At each end of a drawer cabinet, two uprights hold the outermost drawer slides, one near the front and one further back. That makes 8,000 a year, for left and right ends together.

Each stands on the bottom frame and is 800 mm tall. Only the side toward the drawers carries slides. From that face outward there is 41 mm to the cabinet's end panel, which must not be touched. 

The slides are held by M4 screws, 16 mm behind the upright's front face, at 54.5, 112.5, 256, 405, 554 and 703 mm above its foot. With a full drawer open, a front screw takes 510 N down and a rear screw 230 N up, the drawer's own weight included. The upright is welded in place and painted with the cabinet.

I make this a folded channel in 2.5 mm DC01, 40 mm wide and 34 mm deep. The width leaves 1 mm to the end panel, and the open side faces the back.

The screws decide the detail. 510 N on an M4 is about 58 MPa in shear, which is easy, but 2.5 mm of sheet holds few threads. Each hole is therefore drawn inward into a collar, giving 4.3 mm of thread, just over one diameter.

Only one flange is used in any position, yet I put all six threads in both. The same piece then fits the left and the right end.

The blank is collared, tapped and sheared from coil in one die, so every hole comes from one datum, and is then folded on a brake. An 8 mm hole halfway up the web is the die's pilot. Threads are masked when the welded cabinet is powder coated.

CAD program (OpenSCAD, mm):

```openscad
// End carrier. Upright channel, web at y = 0 and toes to the back; its width clears the cabinet's end panel.

$fn = 96;
eps = 0.01;

TUBE_FACE = 40;
TUBE_DEPTH = 60;
BAY_H = 800;
SLIDE_Y = 20;
CABINET_HOLES = [56, 408];
M4 = 4;
CARRIER_T = 2.5;
CARRIER_D = 34;
CARRIER_HOLE = SLIDE_Y + CABINET_HOLES[0] - TUBE_DEPTH;
// tapped collars give M4 one diameter of thread; the die's pilot hole
COLLAR_H = 1.8;
PILOT_D = 8;
ROWS = 4;
ROW_PITCH = 149;
GAP = 2.5;
BOX_RISE = 20;  // the floor above the front's lower edge
// above the drawer floor; the deep drawers have two slides a side
SHALLOW_SLIDES = [32];
DEEP_SLIDES = [32, 90];
TALL_Z = TUBE_FACE + GAP;
SHORT_Z = [for (i = [0 : ROWS - 1]) TUBE_FACE + BAY_H - (i + 1) * ROW_PITCH];
SLIDE_Z = concat(
    [for (z = SHORT_Z, s = SHALLOW_SLIDES) z + BOX_RISE + s],
    [for (s = DEEP_SLIDES) TALL_Z + BOX_RISE + s]
);

width = TUBE_FACE;

// Rectangle on the first axis with its two lower corners rounded.
module round_back(width, height, r) {
    hull() {
        for (s = [-1, 1])
            translate([s * (width / 2 - r), r]) circle(r);
        translate([-width / 2, r]) square([width, height - r]);
    }
}

// Upright folded U with these outside sizes, its back on the first axis; the inside radius is one thickness.
module channel(width, height, t, length) {
    linear_extrude(length)
        difference() {
            round_back(width, height, 2 * t);
            translate([0, t]) round_back(width - 2 * t, height - t + eps, t);
        }
}

// Places children at every slide hole, on the outer face of each side and pointing inwards.
module at_slide_holes() {
    for (s = [-1, 1], z = SLIDE_Z)
        translate([s * width / 2, CARRIER_HOLE, z - TUBE_FACE])
            rotate([0, -s * 90, 0])
                children();
}

module carrier() {
    depth = CARRIER_T + COLLAR_H;
    difference() {
        union() {
            channel(width, CARRIER_D, CARRIER_T, BAY_H);
            at_slide_holes()
                translate([0, 0, CARRIER_T / 2])
                    cylinder(h = depth - CARRIER_T / 2, d = M4 + CARRIER_T);
        }
        at_slide_holes()
            translate([0, 0, -eps])
                cylinder(h = depth + 2 * eps, d = M4);

        // pilot
        translate([0, -eps, BAY_H / 2])
            rotate([-90, 0, 0])
                cylinder(h = CARRIER_T + 2 * eps, d = PILOT_D);
    }
}

carrier();
```
